Design the lid that closes the back of a stepper motor's connector housing to IP56. The housing's end face, 84.1 mm square (the motor's 85 mm less the casting's draft) with its corners recessed for mounting bolts, lies 0.92 mm from the lid's joint face, and a 1.5 mm sponge gasket between them must be squeezed to exactly that. Inside, the housing has a pocket 44.6 mm high at each side for locating; their flat walls lie 38.88 mm left and right of the axis at the end face and have 2° of draft. Four M4 screws on a 42 × 60 mm rectangle clamp lid and housing to the motor; their heads are 7 mm across and 2.6 mm high, sit on 8 × 1 mm sealing rings and may not stand proud. The lid must be earthed through the housing. A 44 × 28 mm rating label goes on its back, and it may take up to 8 mm of length. 10,000 are needed each year.

The gasket's squeeze can't be left to the screwdriver, so a pad 7.6 mm across and 0.92 mm high stands round each screw hole. The screws pull these pads hard against the housing. Left bare of paint, they also carry the earth.

I die-cast the lid in A380 with all its holes, so no cutting follows. For that every wall has draft, 3° on the outside and in the screw holes.

It is 6.5 mm deep with a 3 mm back, hollow in the middle and solid round the screws. The counterbores are 8.4 mm wide and 4.2 mm deep. Ring and head take 3.6 mm, so the heads lie 0.6 mm below the surface.

Two lips, 2 mm thick, reach 2.8 mm forward at the sides and locate in the housing with 0.16 mm of play a side at its mouth, where their 5° of draft has drawn them in to 38.72 mm from the axis. The outline is the motor's 85 mm square drawn in by 0.45 mm, which makes it flush with the housing's end face, and the back edge is rounded to 1.5 mm. The back is flat and takes the label between the screws.

The part in FreeCAD (millimetres):

```python
"""Rear cover. Its joint face is z = 0."""

import math
import FreeCAD as App
import Part
from FreeCAD import Vector

FRAME = 85
HALF = FRAME / 2
FLAT_END, NOTCH = 25.1, 28.6
NOTCH_R, LOBE_R = 7, 4
COVER_L = 6.5
GASKET_GAP = 0.92
GASKET_INSET = 0.45
STOP_D = 7.6  # pads that take the housing screws' force, set the gaskets' squeeze and, left bare, carry the earth
CORE_DRAFT = 2.5
M4_CLEAR = 4.5
BOX_GRID = (42, 60)
BOX_SINK_D = 8.4
BOX_SINK_DEPTH = 4.2
BOX_WALL, BOX_SIDE, BOX_BOSS, BOX_SLANT = 3.6, 22.3, 5.6, 2.6
LIP_T, LIP_H, LIP_PLAY, LIP_FROM = 2, 2.8, 0.1, 30
COVER_WALL, COVER_DRAFT, COVER_R = 3, 3, 1.5


def polar(radius, angle):
    return radius * math.cos(math.radians(angle)), radius * math.sin(math.radians(angle))


def turned(point, angle):
    return polar(math.hypot(*point), math.degrees(math.atan2(point[1], point[0])) + angle)


def lean(height, angle):
    return height * math.tan(math.radians(angle))


def edges_at(part, z):
    """The edges of a part that lie in the plane at z."""
    return [e for e in part.Edges if e.BoundBox.ZMin > z - 0.01 and e.BoundBox.ZMax < z + 0.01]


def corners(points):
    """Each corner of a closed outline: its point, the directions into and out of it, and its radius."""
    places = [Vector(x, y, 0) for x, y, radius in points]
    for i, place in enumerate(places):
        into = (place - places[i - 1]).normalize()
        out = (places[(i + 1) % len(places)] - place).normalize()
        yield place, into, out, points[i][2]


def inset_points(points, inset):
    """The (x, y, corner radius) points of a counterclockwise outline, moved inwards."""
    moved = []
    for place, into, out, radius in corners(points):
        n1, n2 = Vector(-into.y, into.x, 0), Vector(-out.y, out.x, 0)
        place = place + (n1 + n2) * (inset / (1 + n1.dot(n2)))
        if radius:
            radius -= math.copysign(1, into.cross(out).z) * inset
        moved.append((place.x, place.y, radius))
    return moved


def rounded_polygon(points, z):
    """A wire at z through (x, y, corner radius) points."""
    bends = []
    for place, into, out, radius in corners(points):
        place = place + Vector(0, 0, z)
        half_turn = into.getAngle(out) / 2
        setback = radius * math.tan(half_turn)
        middle = place + (out - into).normalize() * (radius / math.cos(half_turn) - radius)
        bends.append((place - into * setback, middle, place + out * setback, radius))
    edges = []
    for i, (start, middle, end, radius) in enumerate(bends):
        if radius:
            edges.append(Part.Arc(start, middle, end).toShape())
        edges.append(Part.LineSegment(end, bends[(i + 1) % len(bends)][0]).toShape())
    return Part.Wire(edges)


def tapered(points, z, height, angle):
    """A prism that has the outline's size at z and narrows by the draft angle over height, up or down."""
    far = inset_points(points, lean(abs(height), angle))
    return Part.makeLoft([rounded_polygon(points, z), rounded_polygon(far, z + height)], True, True)


def body_outline(inset=0):
    corner = [(HALF, FLAT_END, LOBE_R), (NOTCH, NOTCH, NOTCH_R), (FLAT_END, HALF, LOBE_R)]
    points = [(*turned((x, y), angle), r) for angle in range(0, 360, 90) for x, y, r in corner]
    return inset_points(points, inset)


def box_room(inset=0):
    """Inside of the rear housing, round its four screw bosses."""
    wall, boss = HALF - BOX_WALL - inset, BOX_BOSS + inset
    boss_x, boss_y = BOX_GRID[0] / 2 - boss, BOX_GRID[1] / 2 - boss
    corner = [(wall, BOX_SIDE - inset, max(3.5 - inset, 1.5)), (NOTCH, boss_y, 6), (boss_x, boss_y, boss),
              (boss_x, BOX_GRID[1] / 2 + 1, 3), (boss_x + BOX_SLANT, wall, 1.5)]
    right = [(x, -y, r) for x, y, r in reversed(corner)] + corner
    return right + [(-x, y, r) for x, y, r in reversed(right)]


def lip():
    """A lip under z = 0 that locates in the housing's side pocket at +x, still solid inside."""
    (wall, side, radius), (notch_x, notch_y, _) = box_room(LIP_PLAY)[5:7]
    end = side + (notch_y - side) * (wall - LIP_FROM) / (wall - notch_x)
    points = [(LIP_FROM, -end, 0), (wall, -side, radius), (wall, side, radius), (LIP_FROM, end, 0)]
    return tapered(points, 0, -LIP_H, 2 * CORE_DRAFT)


screws = [Vector(x, y, 0) for x in (-BOX_GRID[0] / 2, BOX_GRID[0] / 2) for y in (-BOX_GRID[1] / 2, BOX_GRID[1] / 2)]


def gasket_stops():
    """A pad under z = 0 round each housing screw."""
    end_r = STOP_D / 2 - lean(GASKET_GAP, 2 * CORE_DRAFT)
    return [Part.makeCone(end_r, STOP_D / 2, GASKET_GAP, p - Vector(0, 0, GASKET_GAP)) for p in screws]


hollow = COVER_L - COVER_WALL
cover = tapered(body_outline(GASKET_INSET), 0, COVER_L, COVER_DRAFT)
cover = cover.makeFillet(COVER_R, edges_at(cover, COVER_L))
cover = cover.multiFuse([lip(), lip().rotated(Vector(0, 0, 0), Vector(0, 0, 1), 180)]).removeSplitter()

# The pocket runs on down past the lips and forms their inner walls
below = LIP_H + 1
room = inset_points(box_room(LIP_PLAY + LIP_T), -lean(below, 2 * CORE_DRAFT))
pocket = tapered(room, -below, below + hollow, 2 * CORE_DRAFT)
pocket = pocket.makeFillet(0.8, edges_at(pocket, hollow))
cover = cover.cut(pocket)

cover = cover.multiFuse(gasket_stops()).removeSplitter()
for p in screws:
    cover = cover.cut(Part.makeCone(M4_CLEAR / 2, M4_CLEAR / 2 + lean(COVER_L, COVER_DRAFT), COVER_L, p))
    cover = cover.cut(Part.makeCone(M4_CLEAR / 2 + lean(GASKET_GAP, COVER_DRAFT), M4_CLEAR / 2, GASKET_GAP,
                                    p - Vector(0, 0, GASKET_GAP)))
    cover = cover.cut(Part.makeCone(BOX_SINK_D / 2, BOX_SINK_D / 2 + lean(BOX_SINK_DEPTH, COVER_DRAFT),
                                    BOX_SINK_DEPTH, p + Vector(0, 0, COVER_L - BOX_SINK_DEPTH)))

result = cover.removeSplitter()
Part.show(result)
```
